Two of these spring contacts take the charging current in a mower's nose, 100,000 a year. One shape must serve left and right.

Datum: the M3 screw that fixes the contact to the flat floor of a recess. Sideways means toward the mower's middle; forward means out of the recess.
- Two ribs on the floor, 14.5 mm apart, stop the contact from turning.
- The dock's fixed contact face stands 7 mm sideways of the screw and looks toward the mower's middle. When docked it covers everything from 9 mm forward. Its tip is flared.
- The recess's mouth is 23 mm forward; the contact must stay behind it.
- 2.5 A at up to 25 V, with at least 5 N of contact force.
- Docked several times a day, outdoors in rain.

The contact must be spring and conductor at once, so it is stamped from phosphor bronze strip, 0.4 mm thick, and nickel plated against the weather.

- **Foot:** 14 mm wide, with 0.25 mm to each rib, and a 3.4 mm hole for the screw.
- **Arm:** bent up by 103°, so it leans back toward the screw, then bent 45° the other way. The second bend forms a rounded crest 13.4 mm forward and 5.94 mm sideways. The dock's face at 7 mm pushes it back by 1.06 mm.
- **Force:** as a cantilever of 13 mm, the arm presses with about 3 × 110,000 × 0.0747 × 1.06 / 13³ = 12 N. Its root sees about 410 MPa, which spring-temper bronze stands. The screw hole's play of 0.2 mm and a first bend 1° short, another 0.2 mm, leave 0.66 mm and 7 N, where 5 N is needed. A 0.61 mm strip with bends of 100° and 35° presses harder, with 19 N, but is pushed back only 0.47 mm: the same errors leave it 0.07 mm and under 3 N.
- **Tip:** slopes away from the dock's face by 1.3 mm, which leads the face on to the crest. It ends 18 mm forward, 5 mm behind the mouth.

The strip is symmetrical across its width, so the same piece, turned round, serves both sides.

The model, in FreeCAD:

```python
"""Charging contact. x runs sideways from the foot's end, with the screw at x = 6; z runs forward from the recess's floor."""

import math
import FreeCAD as App
import Part
from FreeCAD import Vector

SMALL, MEDIUM, LARGE = 2.9, 3.5, 4.2  # thread-forming screws
CLEAR = {SMALL: 3.3, MEDIUM: 4, LARGE: 4.7, 3: 3.4, 4: 4.5, 5: 5.5}
CONTACT_T = 0.4
CONTACT_W = 14
CONTACT_HOLE = 6
CONTACT_FOLDS = (13, (103, 1.5), 11, (-45, 1.5), 4)  # straights, and bends as (angle, inside radius)


def folded(folds, thickness, width):
    """The pieces of a bent strip, whose underside starts along +x."""
    place, pieces = App.Placement(), []
    for fold in folds:
        if isinstance(fold, tuple):
            angle, radius = fold
            centre = Vector(0, 0, thickness + radius if angle > 0 else -radius)
            section = Part.Face(Part.makePolygon([
                Vector(0, -width / 2, 0),
                Vector(0, width / 2, 0),
                Vector(0, width / 2, thickness),
                Vector(0, -width / 2, thickness),
                Vector(0, -width / 2, 0),
            ]))
            piece = section.revolve(centre, Vector(0, -math.copysign(1, angle), 0), abs(angle))
            step = App.Placement(Vector(0, 0, 0), App.Rotation(Vector(0, -1, 0), angle), centre)
        else:
            piece = Part.makeBox(fold, width, thickness, Vector(0, -width / 2, 0))
            step = App.Placement(Vector(fold, 0, 0), App.Rotation())
        pieces.append(piece.transformed(place.toMatrix()))
        place = place * step
    return pieces


pieces = folded(CONTACT_FOLDS, CONTACT_T, CONTACT_W)
contact = pieces[0].multiFuse(pieces[1:]).removeSplitter()
contact = contact.cut(Part.makeCylinder(CLEAR[3] / 2, CONTACT_T, Vector(CONTACT_HOLE, 0, 0)))

result = contact
Part.show(result)
```
